In a transformer, a foil winding on a paper tube stands round a stepped core limb with 1 mm of play. Long fillers must centre it and back it when a short circuit of 26 kA pushes the foil inward.

Sizes are in mm from the limb's axis:

- The tube's bore has a radius of 111.
- In each quarter of the limb, one step offers two faces: x = 65, from y = 78 to 88.5, and y = 78, from x = 65 to 77.5.
- The face at x = 65 consists of bare sheet edges, which must not be bridged electrically.
- Support is needed over the winding's full height of 560.
- The filler is slid in from above once the winding is on the limb.
- It stays in mineral oil at up to 100 °C.
- Four go on each of three limbs: 3,600 a year.

Metal would connect the sheet edges that it touches, so the wedge is densified wood, which insulates and is hard enough to back the tube. It has one section along its whole length and is simply sawn from a bevelled strip.

Two square faces, 11.9 and 10.5 mm wide, sit in the limb's step. The bevel opposite ends in two edges, at (76.9, 80) and (67, 88.5). Both lie 111 mm from the axis, so they meet the tube's bore and take up the play. The bevel between them is a chord only 0.2 mm inside the bore. Lands of 2 mm beside the edges save the wood from ending in feather edges that would crush or split.

This step lies about 50° round from the x axis, so four wedges hold the tube at nearly even quarters. Turned end for end, the same piece fits the mirrored corners. Its 560 mm length backs the winding from end to end.

The model, in CadQuery:

```python
"""Limb wedge. Centres a coil on its limb, and backs the foil against a short circuit's inward push. The origin is on the limb's axis."""

from math import sqrt
import cadquery as cq

STEPS = [(215, 46), (205, 79), (190, 110), (175, 133), (155, 156), (130, 177), (100, 196), (65, 210)]  # strip width, stack depth
CORE_TUBE_R = (111, 113)
WEDGE_STEP, WEDGE_LAND = 5, 2  # a wedge stands beside this packet, in each quarter of the limb
LV_H = 560


def wedge_corners():
    """Two faces lie in a step of the limb, and two edges bear on the core tube."""
    x, y, r = STEPS[WEDGE_STEP][0] / 2, STEPS[WEDGE_STEP - 1][1] / 2, CORE_TUBE_R[0]
    far_x, far_y = (round(sqrt(r ** 2 - (near + WEDGE_LAND) ** 2), 1) for near in (y, x))
    return [(x, y), (far_x, y), (far_x, y + WEDGE_LAND), (x + WEDGE_LAND, far_y), (x, far_y)]


result = cq.Workplane("XY").polyline(wedge_corners()).close().extrude(LV_H / 2, both=True)
```
